One body must line up a robot joint's reducer, motor, bearing and brake, and fix them in a cast link. Heights run back from the reducer's flange seat.

- Reducer: 147 mm flange, twelve M5 holes on a 132 mm circle from 15°, slot for a 3 mm dowel at 0°. Body 115 mm, 32.5 deep, with a 1.5 mm O-ring.
- Link: face at 7.5, bore 121 mm. Nine M5 and the dowel go on into it; three M5 hold the drive together.
- Stator: 100 mm, core from 40.5 to 55.5, windings 6 mm longer each end. Leads leave at 30° through a 9 mm block.
- Bearing: 37 mm, from 63 to 70, sliding, with a 1.4 mm wave washer behind.
- Brake: face at 68.5, 42 mm centring bore, three M3 on 62 mm from 90°.
- Heat conductor: two M3, 39 mm out, 8 apart, at 85°.
- Loads: 337 N m joint, 5.2 N m stator.
- 400 a year.

All the neighbours but the heat conductor seat on round faces and share one axis, so the housing is turned from bar. 7075-T6 keeps short threads strong in thin walls and carries the stator's heat away.

The flange is 7.5 mm thick. Nine clearance holes let the reducer's screws pass into the link, so the joint's torque loads each with 337/0.066/9 = 570 N. Three tapped holes keep the drive together on the bench, and a pressed dowel clocks it.

Behind the flange, a 120.9 mm pilot fits the link. The barrel then steps down to 105 mm, with a wall of about 2.5 mm round the stator. The stator sits against a shoulder. A notch 10 mm wide in the back lets its leads out and clocks their block.

The O-ring's recess is 1.2 mm wide, which squeezes the ring by a fifth, and has a 20° lead-in. The bearing's seat is 37.00 mm, so the ring can slide; a lip behind it holds the washer. The 5.5 mm back takes the M3 threads, and a 4 mm boss centres the brake.

The model, in build123d:

```python
"""Drive housing 32."""

import math
from collections import namedtuple
from build123d import *

CLEAR = {2: 2.4, 2.5: 2.9, 3: 3.4, 4: 4.5, 5: 5.5, 6: 6.6, 10: 11}
LEAD_IN, PLAY, PILOT_PLAY, BOND = 0.5, 0.04, 0.1, 0.06  # chamfers; on the diameter of a spigot, of a pilot in a link, of a bonded seat
TIGHT = 0.02
Gear = namedtuple("Gear", "od flange pcd m body depth face length bore shaft out_d out_pcd out_n out_m in_d in_pcd in_m rated peak grams")
Motor = namedtuple("Motor", "od stack length gap_d bore rim slots poles torque amps grams")
Tail = namedtuple("Tail", "name bearing journal race width inner_d waves flats boss boss_h brake brake_d brake_h brake_pcd brake_screw torque watts brake_grams bridge_screw")
Drive = namedtuple("Drive", "size gear motor tail pilot web out_screw short_screw long_screw rotor_screw link_flange hub_d hub_pcd hub_m opening", defaults=[None] * 4)
LARGE = Tail(name="large", bearing=6805, journal=25, race=37, width=7, inner_d=28.8, waves=4, flats=23.6, boss=42, boss_h=4,
             brake="large", brake_d=71, brake_h=19, brake_pcd=62, brake_screw=16, torque=3.2, watts=9, brake_grams=320, bridge_screw=30)
SIZE_32 = Drive(32, Gear(od=147, flange=11, pcd=132, m=5, body=115, depth=32.5, face=25, length=65.5, bore=36, shaft=44,
                         out_d=97, out_pcd=72, out_n=12, out_m=5, in_d=54, in_pcd=45, in_m=4, rated=178, peak=433, grams=(3060, 900, 400)),  # the high-torque type
                Motor(od=100, stack=15, length=27, gap_d=75, bore=62, rim=2.5, slots=24, poles=28, torque=2.4, amps=11.1, grams=(255, 255, 177)), LARGE,
                pilot=121, web=9, out_screw=16, short_screw=16, long_screw=30, rotor_screw=16, link_flange=12, hub_d=121, hub_pcd=108, hub_m=6, opening=88)
HOUSING_FLANGE, HOUSING_WALL, HOUSING_BACK = 7.5, 2.5, 5.5
FLANGE_ANGLES = tuple(range(15, 360, 30))
SHORT_ANGLES = FLANGE_ANGLES[1::4]  # three screws hold the drive together,
LONG_ANGLES = tuple(a for a in FLANGE_ANGLES if a not in SHORT_ANGLES)  # nine go on into the link
BRAKE_ANGLES = (90, 210, 330)
WINDING_GAP = 1.5
GLAND_W, GLAND_DEPTH, GLAND_LEAD, GLAND_ANGLE = 1.2, 2.3, 1, 20  # the O-ring's recess, and the lead-in at its mouth; the ring goes in greased
NOTCH_ANGLE = 30
NOTCH_W = 10
NOTCH_DEPTH = 9.5
WAVE_H = 1.4
RING_H = 2.5
OUTPUT_RING_Z = 9.5
POST_H = 14
BRIDGE_ANGLE, BRIDGE_W, BRIDGE_T, BRIDGE_GAP, BRIDGE_THREAD = -85, 20, 6, 0.5, 4.5  # the heat bridge is the heat conductor on the back; its angle is counted as seen from behind, and so is +85 in the housing
PAD_FITTED = 0.8
PIN_D = 3
PIN_ANGLE = 0
DOWN = (Align.CENTER, Align.CENTER, Align.MAX)
OVER = Rot(180, 0, 0)


def ring_of(pcd, angles, z=0):
    """Points on a bolt circle."""
    return [(pcd / 2 * math.cos(math.radians(a)), pcd / 2 * math.sin(math.radians(a)), z) for a in angles]


def turned(profile):
    """A closed profile of (radius, z), revolved about z."""
    with BuildPart(mode=Mode.PRIVATE) as part:
        with BuildSketch(Plane.XZ):
            Polygon(*profile, align=None)
        revolve(axis=Axis.Z)
    return part.part


Levels = namedtuple("Levels", "input stack_top stack_end rotor_end wall back brake_back board tube_end")


def levels(drive):
    """Heights in a drive, from the seat of the reducer's flange; the output looks up."""
    gear, motor = drive.gear, drive.motor
    winding = (motor.length - motor.stack) / 2
    top = -gear.depth - 2 - winding
    wall = top - motor.stack - winding - WINDING_GAP
    brake_back = wall - HOUSING_BACK - drive.tail.brake_h
    return Levels(gear.face + 1 - gear.length, top, top - motor.stack, top - motor.stack - 2, wall, wall - HOUSING_BACK, brake_back, brake_back - POST_H, brake_back - OUTPUT_RING_Z - RING_H)


Bridge = namedtuple("Bridge", "inner outer shelf seat top holes")


def bridge_sizes(tail):
    """The heat bridge stands on the housing's back beside the brake, and reaches over it; x looks outward."""
    inner = tail.brake_d / 2 + BRIDGE_GAP
    return Bridge(inner, inner + BRIDGE_T, tail.brake_h + 2, tail.bridge_screw - BRIDGE_THREAD, tail.brake_h + POST_H - PAD_FITTED,
                  [(inner + BRIDGE_T / 2, way * BRIDGE_W / 5, 0) for way in (1, -1)])


def bridge_threads(tail):
    """Where the heat bridge's screws go into the housing."""
    return [tuple((OVER * Rot(0, 0, BRIDGE_ANGLE) * Pos(p)).position) for p in bridge_sizes(tail).holes]


def housing_profile(drive):
    """Outside and inside of the drive housing as (radius, z), each from the reducer's end."""
    gear, motor, tail, at = drive.gear, drive.motor, drive.tail, levels(drive)
    pilot, barrel, boss, end = (drive.pilot - PILOT_PLAY) / 2, max(motor.od / 2 + HOUSING_WALL, bridge_sizes(tail).outer), (tail.boss - PLAY) / 2, at.back - tail.boss_h
    step, lip, c = -gear.depth - 3.5, at.wall - tail.width - WAVE_H, LEAD_IN
    outside = [(gear.od / 2, 0), (gear.od / 2, c - HOUSING_FLANGE), (gear.od / 2 - c, -HOUSING_FLANGE), (pilot, -HOUSING_FLANGE), (pilot, step + 1), (max(pilot - 1, barrel), step), (barrel, step),
               (barrel, at.back + c), (barrel - c, at.back), (boss, at.back), (boss, end + c), (boss - c, end)]
    body, stator, winding, race = gear.body / 2 + 0.01, (motor.od + BOND) / 2, motor.od / 2 - motor.rim + 1, tail.race / 2
    gland, flare = body + GLAND_W, GLAND_LEAD * math.tan(math.radians(GLAND_ANGLE))
    inside = [(gland + flare, 0), (gland, -GLAND_LEAD), (gland, -GLAND_DEPTH), (body + 0.3, -GLAND_DEPTH), (body, -GLAND_DEPTH - 0.3),
              (body, -gear.depth - 1), (stator + c, -gear.depth - 1), (stator, -gear.depth - 1 - c), (stator, at.stack_end),
              (winding, at.stack_end), (winding, at.wall), (race + c, at.wall), (race, at.wall - c), (race, lip), (race - 2.2, lip), (race - 2.2, end)]
    return [p for p, q in zip(outside, [None, *outside]) if p != q], inside


def notch_radius(drive):
    return drive.motor.od / 2 - NOTCH_DEPTH + NOTCH_W / 2


drive = SIZE_32

gear, at = drive.gear, levels(drive)
outside, inside = housing_profile(drive)
with BuildPart() as housing:
    add(turned(outside + inside[::-1]))
    with Locations(*ring_of(gear.pcd, LONG_ANGLES)):
        Hole(CLEAR[gear.m] / 2, HOUSING_FLANGE)
    with Locations(*ring_of(gear.pcd, SHORT_ANGLES)):
        Hole(gear.m / 2, HOUSING_FLANGE)
    with Locations(*ring_of(gear.pcd, [PIN_ANGLE])):
        Hole((PIN_D - TIGHT) / 2, HOUSING_FLANGE)
    with Locations((0, 0, at.wall)):
        with Locations(*ring_of(drive.tail.brake_pcd, BRAKE_ANGLES), *bridge_threads(drive.tail)):
            Cylinder(1.5, HOUSING_BACK, align=DOWN, mode=Mode.SUBTRACT)
    with BuildSketch(Plane.XY.offset(at.back).rotated((0, 0, NOTCH_ANGLE))):
        with Locations((notch_radius(drive) + NOTCH_W, 0)):
            SlotCenterToCenter(2 * NOTCH_W, NOTCH_W)
    extrude(amount=HOUSING_BACK + WINDING_GAP, mode=Mode.SUBTRACT)

result = housing.part
```
